We're after the first reduction gear in a toy's drive, 400,000 a year. It turns freely on a fixed 1 mm steel pin, at about 5,400 rpm.

Measure along the pin from the carrier's thrust face; the cover's thrust face is at 4.85 mm.

- Driven by a nine-tooth motor pinion, 5.87 mm away, which spans -0.05 to 2.05 mm.
- Drives a 30-tooth wheel, also 5.87 mm away, from 1.55 to 2.55 mm; same 3.33:1 step.
- All teeth are module 0.3, 20°, with pinions shifted out and wheels in by 0.3 module.
- The 2.5 mm wheel axle passes 6.3 mm from the pin. A gear 10 mm across sits on it from 3.2 to 4.7 mm, and floats 0.15 mm each way.

When a cat holds the wheel, the motor puts 1.1 mN m into this gear. It must not tilt on its pin.

Two sets of teeth and a hub in one piece save an assembly step and keep the teeth in line. The 30-tooth wheel is 1 mm thick and 9.4 mm across, so it passes the axle with 0.3 mm to spare. The nine-tooth pinion runs on to 2.5 mm from the wheel's inner face and covers the next wheel.

There the teeth have to stop, because their tips would hit the large gear on the axle. A plain hub of 2 mm goes on alone, about 0.3 mm clear of it. The hub carries the 1.05 mm bore to a full 4.65 mm, which keeps the gear from tilting and leaves 0.2 mm of end float.

At stall the pinion's teeth carry 1.1 / 1.35 mm = 0.8 N, or about 9 MPa at the root with a form factor of 0.3. PA6 takes that and runs well on a greased steel pin. It is injection moulded, with the gate in a pocket 0.4 mm deep in the wheel's face, so that the stub can't rub on the carrier.

The model, in build123d:

```python
"""First cluster gear. z = 0 is the wheel's inner face, 0.05 mm outward of the carrier's thrust face.

FIRST_X, SECOND_X and GEARS_END count from the toy's middle, where the thrust face is at 8.75.
"""

import math
from build123d import *

RUN = 0.05
MODULE = 0.3
PRESSURE_ANGLE = 20
SHIFT = 0.3
THINNING = 0.02
PINION_TEETH = 9
CLUSTER_TEETH = 30
FIRST_X = 8.8
SECOND_X = 10.3
GEARS_END = 13.45
FACE = 1
GEAR_HUB_D = 2
GATE_AT, GATE_POCKET_D, GATE_POCKET_H = 2.7, 1.8, 0.4  # in each wheel's web, so that the stub of its gate runs clear
PIN_D = 1
UP = (Align.CENTER, Align.CENTER, Align.MIN)


def polar(radius, angle):
    return radius * math.cos(math.radians(angle)), radius * math.sin(math.radians(angle))


def teeth(count):
    """Involute spur teeth; the pinions are shifted out and their wheels in."""
    shift, angle = SHIFT if count == PINION_TEETH else -SHIFT, math.radians(PRESSURE_ANGLE)
    pitch = MODULE * count / 2
    base, tip, root = pitch * math.cos(angle), pitch + MODULE * (1 + shift), pitch - MODULE * (1.25 - shift)

    def half(r):
        roll = math.acos(min(base / r, 1))
        return math.degrees((math.pi / 2 + 2 * shift * math.tan(angle) - THINNING / MODULE) / count + math.tan(angle) - angle - math.tan(roll) + roll)

    # each flank is an arc through the involute at the pitch and tip circles, and a root point straight below the involute's start
    flank = [root, (max(root, base) + tip) / 2, tip] if root > base - 0.1 else [root, pitch, tip]
    with BuildSketch() as gear:
        with BuildLine():
            for k in range(count):
                at = 360 * k / count
                rise, fall = (ThreePointArc(*[polar(r, at + side * half(r)) for r in flank]) for side in (-1, 1))
                Line(rise @ 1, fall @ 1)
                Line(fall @ 0, polar(root, at + 360 / count - half(root)))
        make_face()
    return gear.sketch


def bore(d, length, lead_in=0.1):
    """A straight bore from z = 0, with a lead-in at that end."""
    with BuildPart() as hole:
        Cylinder(d / 2, length, align=UP)
        Cone(d / 2 + lead_in, d / 2, lead_in, align=UP)
    return hole.part


def gate_pocket():
    """A shallow pocket in a wheel's face at z = 0."""
    with BuildPart() as pocket:
        with Locations((GATE_AT, 0)):
            Cone(GATE_POCKET_D / 2, GATE_POCKET_D / 2 - 0.1, GATE_POCKET_H, align=UP)
    return pocket.part


pinion_length = SECOND_X + FACE - FIRST_X
length = GEARS_END - FIRST_X

with BuildPart() as gear:
    extrude(teeth(CLUSTER_TEETH), amount=FACE)
    extrude(teeth(PINION_TEETH), amount=pinion_length)
    Cylinder(GEAR_HUB_D / 2, length, align=UP)
    add(bore(PIN_D + RUN, length, 0.2), mode=Mode.SUBTRACT)
    add(gate_pocket(), mode=Mode.SUBTRACT)

result = gear.part
```
